- Function: turn a mower bumper's rearward slide into a downward push on a switch plunger.
- It sits on the rear face of the bumper's S235 tube, 40 mm high with 4 mm corner radii. Datum: that face and the tube's underside.
- Plunger: 4 mm across with a round end, axis 41 mm behind the face, tip at 26 mm height when free. Stroke 4 mm; the contact opens at 1 mm.
- The bumper slides 35 mm. The switch must open early, stay open to the end and never reach the bottom of its stroke.
- With the bumper at rest there must be 1.5 mm of slide before contact.
- At full travel a fixed beam stands 43 mm behind the face.
- Outdoors; 1,000 a year.

The bumper moves 35 mm and the plunger only 4 mm, so the cam has to press it down and then slide over it. A plate on edge does both. It is laser cut from 4.76 mm mild steel, a little wider than the plunger, then welded and powder coated with the bumper.

The ramp is at 30°. After the 1.5 mm gap, another 1.7 mm of slide gives the 1 mm that opens the contact, so the switch reacts at about 3.2 mm. Behind the ramp, a level sole holds the plunger 3 mm down, which leaves 1 mm of its stroke unused. The sole runs back to the bumper's face, so the plunger is still under it at full travel. A 4 mm radius joins ramp and sole.

The cam is 40.7 mm long and stops 2.3 mm short of the beam. At 12 mm high it lies on the flat of the tube's wall.

The model, in CadQuery:

```python
"""Switch cam. Welded on edge behind the bumper.

x points rearward, y up and z across the plate. The tube's rear face lies at x = -726, its underside at y = 187.
"""

import math
import cadquery as cq

T_LINK = 3.04
T_PLATE = 4.76
BUMPER_Y = -756
BUMPER_DEPTH = 30
BUMPER_REAR = BUMPER_Y + BUMPER_DEPTH
SWITCH_Y = -685
SWITCH = (19, 10, 12)
SWITCH_PIN = (4, 6)
SHELF_Z = 192
CAM_GAP, CAM_PRESS, CAM_ANGLE, CAM_H = 1.5, 3, 30, 12  # a ramp on the bar presses the plunger in, and then slides over it


def sin(degrees):
    return math.sin(math.radians(degrees))


def cos(degrees):
    return math.cos(math.radians(degrees))


def tan(degrees):
    return math.tan(math.radians(degrees))


SWITCH_TOP = SHELF_Z + T_LINK + SWITCH[2]

r, sole, rise = SWITCH_PIN[0] / 2, SWITCH_TOP + SWITCH_PIN[1] - CAM_PRESS, CAM_PRESS + 1
heel = SWITCH_Y - CAM_GAP - (r + (CAM_PRESS - r) * cos(CAM_ANGLE)) / sin(CAM_ANGLE)
tip = heel + rise / tan(CAM_ANGLE)
cam = (
    cq.Workplane("XY")
    .polyline([(BUMPER_REAR, sole), (heel, sole), (tip, sole + rise), (tip, sole + CAM_H), (BUMPER_REAR, sole + CAM_H)])
    .close()
    .extrude(T_PLATE)
    .edges("|Z")
    .edges(cq.selectors.NearestToPointSelector((heel, sole, T_PLATE / 2)))
    .fillet(4)
    .edges("|Z")
    .edges(cq.selectors.NearestToPointSelector((tip, sole + CAM_H, T_PLATE / 2)))
    .fillet(3)
)

result = cam
```
